- The moving slide of a projection welding head. It must follow quickly as the weld collapses.
- Datum: weld axis and top of the tool plate below. That plate is held at (±35, ±25) by M10 screws that project 26.
- Two guide rails, 23 wide and 400 long, lie on a plane 55 behind the axis at x ±32, from z 80 to 480. Each has seven M6 screws at 60 pitch, the first at z 100, projecting 12.
- At z 480 a spring of 50 diameter presses on the axis. Its housing has a 108 flange with four M8 screws on a 92 circle, at 45 degrees.
- A fixed sensor bracket passes 63 to the left of the axis. A 34 mm sensor sheath, centred 78 left and 55 forward, moves with the ram.
- A cover leaves 133 in front of the axis.
- 12 kN down, 100 stroke, a weld every 10 s. 20 a year.

Mass matters more than stress here. The section is 120 x 140 less two bevels, 14,860 mm², so 12 kN gives 0.8 MPa. In 7075-T6 the ram weighs about 20 kg; in steel it would weigh 56 kg and follow the weld more slowly. The hard alloy also suits threads that take shock.

It is milled from a block 480 long, so tool plate, rails and spring housing share one piece. The 120 width clears the fixed sensor bracket by 3. The front edges are bevelled by 44, leaving a nose 32 wide. This removes 2.6 kg and gives the sensor's sheath nearly 6 of clearance, where a square edge would leave 1.

All threads are blind: fourteen M6, 14 deep, for the rails; four M10, 28 deep, below; four M8, 16 deep, on top. The surface is anodised.

The model, in CadQuery:

```python
"""Ram."""

import math
import cadquery as cq

AXIS_Y = 480
RAM_HALF, RAM_NOSE, RAM_Y0, RAM_Y1, RAM_Z0, RAM_L = 60, 16, 395, 535, 1305, 480
RAIL_X = 32
RAIL_Z = 1585
RAIL_PITCH = 60
RAIL_HOLES = 7
BELL_PCD = 92
RAM_SCREWS = (35, 25)
PITCH = {6: 1, 8: 1.25, 10: 1.5}
CORE = {6: 5, 8: 6.8, 10: 8.5}


def tapped(places, size, depth):
    """Blind threads, drilled three pitches deeper."""
    return places.cboreHole(CORE[size], size, depth, depth + math.ceil(3 * PITCH[size]))


piece = (
    cq.Workplane("XY", origin=(0, RAM_Y0 - AXIS_Y, 0))
    .box(2 * RAM_HALF, RAM_Y1 - RAM_Y0, RAM_L, centered=(True, False, False))
    .edges("|Z and <Y")
    .chamfer(RAM_HALF - RAM_NOSE)
)
piece = tapped(
    piece.faces(">Y")
    .workplane(origin=(0, RAM_Y1 - AXIS_Y, RAIL_Z - RAM_Z0))
    .rarray(2 * RAIL_X, RAIL_PITCH, 2, RAIL_HOLES),
    6,
    14,
)
piece = tapped(
    piece.faces("<Z")
    .workplane(origin=(0, 0, 0))
    .rarray(2 * RAM_SCREWS[0], 2 * RAM_SCREWS[1], 2, 2),
    10,
    28,
)
piece = tapped(
    piece.faces(">Z")
    .workplane(origin=(0, 0, RAM_L))
    .polarArray(BELL_PCD / 2, 45, 360, 4),
    8,
    16,
)

result = piece
```
